The index, middle and ring fingers of an air-driven glove each need a flexible link across the middle joint. It lies between the finger and a bellows, bends from 0 to 90° and rests at about 40°. The bellows tries to stretch it with up to 18 N.

Datum is the centre of the mount behind the joint, measured along the cloth. That mount is 14 mm long, and its anchor is sewn through this piece and through a 16 mm wide tab lying beneath it. The mount beyond the joint, also 14 mm long, is centred at 39.8 mm. There this piece goes underneath a 20 mm wide fingertip strip that starts at 32.8 mm. Chains are 20.5 mm apart.

Expect sweat, washing and direct skin contact. Quantity: 60,000 a year.

The joint turns through 90°, so the strip must fold easily and follow the back of the finger, which grows longer as it bends, yet let the bellows draw it out little further than that. Neoprene 2 mm thick with a smooth knit face, cut with a steel-rule die, folds easily but does not keep its length. It is a stretch cloth with a modulus of roughly 1 to 3 MPa: 18 N on 20 x 2 mm is 0.45 MPa, which by itself would draw the 25.8 mm between the two mounts out by some 4 to 12 mm. So a non-stretch woven polyester tape, 10 mm wide, 0.3 mm thick and 59.8 mm long, runs along the middle of its finger side and is caught in the stitches of both anchors, which draw it flush into the cloth. Its spare 6 mm is tacked down in ten small ripples between the mounts, 1.1 mm high, for the bend needs it: the joint's axis lies 5 mm under the strip, so the way from mount to mount grows from 22.8 mm on a straight finger to 22.8 + 5 x π/2 = 30.6 mm at 90°, which is 4.8 mm more than the strip has. At smaller bends the bellows can still draw the strip out, but by 6 mm at most.

The rear end is square and 20 mm wide. It starts 7 mm behind the datum, level with the mount's rear face, so it covers the tab below completely and takes both rows of anchor stitches. The long edges are straight and parallel, which suits an overedge seam. In front, the strip steps in to a 16 mm tab, 14 mm long with 3 mm corners, that disappears under the fingertip strip.

At 16 x 2 mm the tab is the weakest section: 18 N gives about 0.6 MPa, even if the tape takes none of it. The piece is 53.8 mm long overall.

The part in CadQuery (millimetres):

```python
"""Joint backing."""

import math
import cadquery as cq

bellows_len = 33
rest_bend = 40
mount_len = 14
mount_h = 9
cloth = 2
joint_roll = 18
strip_w = 20
lap_inset = 2
tape_w, tape_t, tape_spare, tape_ripples = 10, 0.3, 6, 10  # woven polyester; the spare length lies in the ripples

angle = math.radians(rest_bend)
bend_radius = bellows_len / angle

# The foot of the mount after the bellows, sunk under another layer
after = cq.Location((mount_len / 2, 0, mount_h - bend_radius), (0, 1, 0), rest_bend) * cq.Location(
    (mount_len / 2, 0, bend_radius - mount_h - cloth)
)
after_x, _, after_z = after.toTuple()[0]

# The roll between the two flat faces, and the lengths along the flat pattern
outer = joint_roll + cloth
tangent = outer * math.tan(angle / 2)
reach = after_x + after_z / math.tan(angle) - tangent
allowance = angle * (joint_roll + cloth / 2)
rolled = reach + allowance
mount = rolled - after_z / math.sin(angle) - tangent
start, end = mount_len / 2, mount - mount_len / 2


def at(x, z):
    """Where the pattern's point x, at height z, comes to lie in the XZ plane."""
    on = min(max(x - reach, 0), allowance)
    turn = on / (joint_roll + cloth / 2)
    past = x - reach - on
    return (
        reach + past * math.cos(turn) + (outer + z) * math.sin(turn),
        -outer - past * math.sin(turn) + (outer + z) * math.cos(turn),
    )


def make_middle_cut():
    """Under the middle bellows and both its mounts."""
    strip = (
        cq.Workplane("XZ")
        .moveTo(-mount_len / 2, 0)
        .lineTo(*at(reach, 0))
        .threePointArc(at(reach + allowance / 2, 0), at(rolled, 0))
        .lineTo(*at(end, 0))
        .lineTo(*at(end, -cloth))
        .lineTo(*at(rolled, -cloth))
        .threePointArc(at(reach + allowance / 2, -cloth), at(reach, -cloth))
        .lineTo(-mount_len / 2, -cloth)
        .close()
        .extrude(strip_w / 2, both=True)
    )
    # The tab that goes under the next length
    outline = cq.Sketch().rect(mount_len, strip_w - 2 * lap_inset).vertices(">X").fillet(3)
    lap = cq.Workplane(cq.Plane(after)).placeSketch(outline).extrude(-cloth)
    return strip.union(lap)


def make_middle_backing():
    """The strip with its tape, which ripples between the mounts. Under the anchors the stitches draw the tape flush into the cloth, so it doesn't show there."""
    gap, count = end - start, 2 * tape_ripples
    drop = math.sqrt((gap + tape_spare) ** 2 - gap**2) / count
    half = tape_t / 2 * (gap + tape_spare) / gap  # measured square to the cloth
    low, high = [], []
    for k in range(count + 1):
        x = start + gap * k / count
        z = -cloth - k % 2 * drop
        low.append(at(x, z - half))
        high.append(at(x, z + half))
    tape = cq.Workplane("XZ").polyline(low + high[::-1]).close().extrude(tape_w / 2, both=True)
    return make_middle_cut().union(tape)


result = make_middle_backing()
```
